Under each side of a rover's hatch hangs a steel ledge on which the lid's magnets land. The ledge must hang level, 2 mm below the deck sheet, to match the magnets' thickness. This part fills that gap.

From the middle stud, in mm, with x towards the hatch:
- Three M3 studs hang from the deck at y −80, 0 and 80.
- Ledge: x −12 to 24, y −117 to 95, held by nuts on the studs.
- A soft foam strip lies on the ledge from x 9 to 15 and must not be pinched.

It carries only the nuts' clamp and the lid's weight. Dust, no rain. 24 a year; left and right should be interchangeable.

Three washers would set the gap at the studs but leave the ledge unsupported over the 80 mm between them, with loose pieces to hold up while the nuts go on. One strip supports it along its whole 212 mm length and threads onto all three studs at once.

Sheet of 2 mm gives the gap directly, with no machining. I use 5052, cut by laser and tumbled to take the edges off.

The strip is 20 mm wide. Its outer edge lies flush with the ledge's, 12 mm outside the studs, and its inner edge ends 8 mm inside them, 1 mm short of the foam. The holes are 3.4 mm for the M3 studs, and the corners are rounded to 3 mm. As it is flat, turning it over makes a left one into a right one.

CAD program (CadQuery, mm):

```python
"""Ledge spacer."""

import cadquery as cq

CLEAR = {3: 3.4, 4: 4.5, 5: 5.5, 6: 6.6, 8: 9, 10: 11}  # clearance holes
LEDGE_X = 139
LEDGE_W = 36
LEDGE_ENDS = (-272, -60)
STUD_X, STUD_YS = 163, (-235, -155, -75)
LEDGE_GAP, LEDGE_SPACER_W = 2, 20


def ledge_blank(width, thickness):
    """The origin is on the middle stud, and x points away from the hatch, opposite to the brief's; the outer edge is the ledge's."""
    center = (LEDGE_X + LEDGE_W - width / 2 - STUD_X, sum(LEDGE_ENDS) / 2 - STUD_YS[1], 0)
    return (
        cq.Workplane("XY")
        .box(width, LEDGE_ENDS[1] - LEDGE_ENDS[0], thickness)
        .edges("|Z")
        .fillet(3)
        .translate(center)
    )


stud_holes = (
    cq.Workplane("XY")
    .pushPoints([(0, y - STUD_YS[1]) for y in STUD_YS])
    .circle(CLEAR[3] / 2)
    .extrude(LEDGE_GAP, both=True)
)

spacer = ledge_blank(LEDGE_SPACER_W, LEDGE_GAP).cut(stud_holes)

result = spacer
```
